Design the piece that sits on top of a compression spring inside a tube and passes a stud's pull to it. The spring helps a wearer's knee to straighten.

Datum: the spring's upper end at the middle setting.
- Tube: 24 mm bore, rim 15 mm above the datum. A circlip at 11 mm has a 20 mm opening, and its lugs reach in to 15.2 mm across. It must catch the piece if the pull is lost.
- Spring: 23 mm outside, 17.2 mm inside, ground end; up to 334 N.
- Stud: M6, on the axis, with a 12 mm washer and a locknut on top. The nut sets the piece 5 mm up or down, and a spanner must reach it above the rim at every setting.
- Motion: 68 mm down and back at each deep knee bend, unlubricated, without jamming.
- Quantity: 40 a year.

Dry sliding in the tube calls for acetal, and a round piece with a bore is turned from rod.

The flange is 23.6 mm across and 5 mm thick. With 0.5 mm chamfers, the diagonal over its land is √(23.6² + 4²) = 23.94 mm, less than the bore of 24, so it can't wedge when it tips. It is too wide for the circlip's opening, and has 6 mm to rise before it is caught.

A 12 mm neck passes between the circlip's lugs and carries the washer. The piece is 19 mm high in all. With the nut set 5 mm down, the washer's seat is 1 mm below the rim, and the 1.6 mm washer still lifts the nut 0.6 mm clear of it.

The flange bends at 334 N x 4 mm / 157 mm³ = 9 MPa, and the neck carries 4 MPa in compression. The 6.2 mm bore lets the M6 stud pass freely.

The model, in FreeCAD:

```python
"""Slider. It stands on the spring, and its neck lifts the stud's nut out of the tube."""

import FreeCAD as App
import Part
from FreeCAD import Vector

LEAD_IN = 0.5
SEAT_TOP = 150
SPRING = dict(wire=2.9, outer=23, active_coils=22, free_length=161, fitted_length=149)  # 4 N/mm: 2 N m at 20 degrees, 5 at 60, 9 at 90 and 14 at 120
ADJUST = 5  # the nut sets the slider so much up or down, which is 20 N more or less of the 47 N of preload
SLIDER_D, SLIDER_L, SLIDER_BORE, SLIDER_NECK_D = 23.6, 5, 6.2, 12
SLIDER_RISE, TUBE_RIM = ADJUST + 1, 4  # a circlip holds the slider while the nut is started, and if the stud's pull is lost
SLIDER_Y = SEAT_TOP + SPRING["fitted_length"]
CLIP_Y = SLIDER_Y + SLIDER_L + SLIDER_RISE
TUBE_TOP = CLIP_Y + TUBE_RIM
NUT_Y = TUBE_TOP + ADJUST - 1  # on its washer, the locknut stands over the tube's rim at every setting

neck_top = NUT_Y - SLIDER_Y

slider = Part.makeCylinder(SLIDER_D / 2, SLIDER_L)
slider = slider.makeChamfer(LEAD_IN, [e for e in slider.Edges if isinstance(e.Curve, Part.Circle)])

neck = Part.makeCylinder(SLIDER_NECK_D / 2, neck_top)
neck = neck.makeChamfer(LEAD_IN, [e for e in neck.Edges if abs(e.CenterOfMass.z - neck_top) < 1e-6])

bore = Part.makeCylinder(SLIDER_BORE / 2, neck_top + 2, Vector(0, 0, -1))
slider = slider.fuse(neck).removeSplitter().cut(bore)

result = slider
Part.show(result)
```
